A small box on top of a servo motor, where eleven wires gather and leave upward. Origin at the middle of its foot, x toward the gear, z up.

- It stands on a gasket on a flat 80 mm wide. Two grooves run along the flat, and only the middle 52 mm between them is plain enough to seal on. M3 threads in the flat are at x = -22 and 10, y = ±16.
- The wires come up through a 28 x 24 mm opening centred at x = 6.5.
- An earth screw at x = -11.5, y = 13.5 stands 5 mm into the box.
- A rubber bush takes the wires out at x = 11.5, y = 0. It snaps into an 18 mm hole in a 2.5 mm wall, and below that wall needs 22 mm across and 9 mm of depth.

People pull on the harness and knock against the box. Height up to 25 mm, IP65, near 100 °C, 5,000 a year.

It has to stay flat on its gasket when hot and take knocks, so I make it in A380. At this volume a die casting gives roof, walls and bosses in one shot; only the screw holes are drilled, in a jig.

The box is 56 x 43 x 15 mm. The 2.5 mm roof is what the bush needs, and leaves 12.5 mm inside: room for the bush's 9 mm and for the earth screw beside it. The walls are also 2.5 mm at the foot. They lean 1.5° outside and 3° inside for the die.

The four screws pass through bosses as tall as the box, so their force goes straight down to the gasket and doesn't bend the roof. The two rear bosses merge with the corners. The 18 mm bush hole is cast, slightly wider inside, and so needs no machining.

The model, in CadQuery:

```python
"""Terminal box."""

import math
import cadquery as cq

DRAFT = 1.5
CORE_DRAFT = 3
CLEAR = {3: 3.4, 4: 4.5, 5: 5.5, 6: 6.6, 8: 9}
BOX_L, BOX_W, BOX_H, BOX_WALL, BOX_R = 56, 43, 15, 2.5, 2
BOX_SCREW_PITCH, BOX_SCREW_X, BOX_BOSS_D = 32, -6, 7
BUSH_X, BUSH_HOLE = 11.5, 18


def corners_of(x, y):
    return [(x, y), (-x, y), (-x, -y), (x, -y)]


def edges_at(part, z):
    return part.edges(cq.selectors.BoxSelector((-BOX_L, -BOX_W, z - 0.01), (BOX_L, BOX_W, z + 0.01)))


BOX_SCREWS = [(BOX_SCREW_X + x, y) for x, y in corners_of(BOX_SCREW_PITCH / 2, BOX_SCREW_PITCH / 2)]


def box_room():
    """The inside of the terminal box at its foot, round the four screw bosses."""
    end, side = BOX_L / 2 - BOX_WALL, BOX_W / 2 - BOX_WALL
    r = BOX_BOSS_D / 2
    y = BOX_SCREW_PITCH / 2
    left, right = BOX_SCREW_X - y, BOX_SCREW_X + y
    d = r * math.sqrt(0.5)
    outline = (
        cq.Workplane("XY")
        .moveTo(end, -side)
        .lineTo(end, side)
        .lineTo(right + r, side)
        .lineTo(right + r, y)
        .threePointArc((right, y - r), (right - r, y))
        .lineTo(right - r, side)
        .lineTo(left + r, side)
        .lineTo(left + r, y)
        .threePointArc((left + d, y - d), (left, y - r))
        .lineTo(-end, y - r)
        .lineTo(-end, r - y)
        .lineTo(left, r - y)
        .threePointArc((left + d, d - y), (left + r, -y))
        .lineTo(left + r, -side)
        .lineTo(right - r, -side)
        .lineTo(right - r, -y)
        .threePointArc((right, r - y), (right + r, -y))
        .lineTo(right + r, -side)
        .close()
    )
    return cq.Sketch().face(outline.val()).vertices("<X or >X or <Y or >Y").fillet(2).reset()


def terminal_box_casting():
    outline = cq.Sketch().rect(BOX_L, BOX_W).vertices().fillet(BOX_R).reset()
    part = (
        cq.Workplane("XY")
        .placeSketch(outline)
        .extrude(BOX_H, taper=DRAFT)
        .faces(">Z")
        .edges()
        .fillet(0.8)
    )
    room = cq.Workplane("XY").placeSketch(box_room()).extrude(BOX_H - BOX_WALL, taper=CORE_DRAFT)
    part = edges_at(part.cut(room), BOX_H - BOX_WALL).fillet(1)
    bush_hole = (
        cq.Workplane("XY", origin=(BUSH_X, 0, BOX_H - BOX_WALL))
        .circle(BUSH_HOLE / 2 + 0.3)
        .extrude(BOX_WALL, taper=2 * CORE_DRAFT)
    )
    return part.cut(bush_hole)


result = (
    terminal_box_casting()
    .copyWorkplane(cq.Workplane("XY", origin=(0, 0, BOX_H)))
    .pushPoints(BOX_SCREWS)
    .hole(CLEAR[3])
)
```
